The flywheel of an exercise bike stores the rider's effort and is braked on its rim. It must hold at least 250 J at 293 rpm. It turns between fork legs 54 mm apart, and in its middle plane the frame leaves about 250 mm of radius. A steel hub, ground to 36.06 mm, is pressed in. The hub's flange stops on one side, 14 mm from the middle plane, and a friction ring 52 mm across runs on the other side, also at 14. A felt pad 20 mm wide presses on the rim. The wheel is in full view, and sweat falls on it. The shop's lathe swings only 300 mm. 3,000 a year.

250 J at 30.6 rad/s asks for 0.53 kg m². Inertia grows with the square of the radius, so I use the room: 486 mm across, with the mass in a rim 32 mm wide. Rim, ledge and a 7 mm web add up to about 0.71 kg m² and 18 kg, or 330 J. The solid web has no spokes to catch a hand, and the rim clears each leg by 11 mm.

Cast iron is dense and cheap in this shape, and a sand mould suits the volume. The flanks have draft and the corners are filleted. The lathe can't swing it, so the casting is clamped at its rim, milled at the boss and bored to 36 for the press fit. Then it is bolted down through this bore, milled at the rim, ground and balanced.

The boss is 28 wide and 54 across, to back the whole friction ring. The rim's edges are bevelled, leaving a 22 mm band for the pad. Polish and chrome keep off the rust.

CAD program (OpenSCAD, mm):

```openscad
// Flywheel.

$fn = 360;

WHEEL_R = 243;
RIM_HALF = 16;
RIM_R = 218;
LEDGE_R = 200;
WEB_HALF = 3.5;
BOSS_HALF = 14;
WHEEL_BORE = 36;
ARC_STEPS = 10;

half = [
    [WHEEL_BORE / 2, BOSS_HALF],
    [27, BOSS_HALF],
    [29, WEB_HALF],
    [LEDGE_R - 5, WEB_HALF],
    [LEDGE_R, 9],
    [RIM_R - 4, 10],
    [RIM_R, RIM_HALF],
    [WHEEL_R - 6, RIM_HALF],
    [WHEEL_R, RIM_HALF - 5]
];
radii = [[2, 8], [3, 6], [4, 3], [5, 3], [7, 6]];  // [index of a corner, its radius]

function unit(v) = v / norm(v);

// Arc of the given radius, tangent to both edges that meet at p
function fillet(a, p, b, radius) =
    let (
        u = unit(a - p),
        v = unit(b - p),
        half_angle = acos(u * v) / 2,
        centre = p + unit(u + v) * radius / sin(half_angle),
        start = p + u * radius / tan(half_angle) - centre,
        from = atan2(start[1], start[0]),
        sweep = -sign(cross(u, v)) * (180 - 2 * half_angle)
    )
    [for (i = [0 : ARC_STEPS])
        let (angle = from + sweep * i / ARC_STEPS)
        centre + radius * [cos(angle), sin(angle)]];

function corner(k) =
    let (found = [for (c = radii) if (c[0] == k) c[1]])
    len(found) == 0 ? [half[k]] : fillet(half[k - 1], half[k], half[k + 1], found[0]);

module profile() {
    upper = [for (k = [0 : len(half) - 1]) each corner(k)];
    lower = [for (i = [len(upper) - 1 : -1 : 0]) [upper[i][0], -upper[i][1]]];
    polygon(concat(upper, lower));
}

rotate_extrude() profile();
```
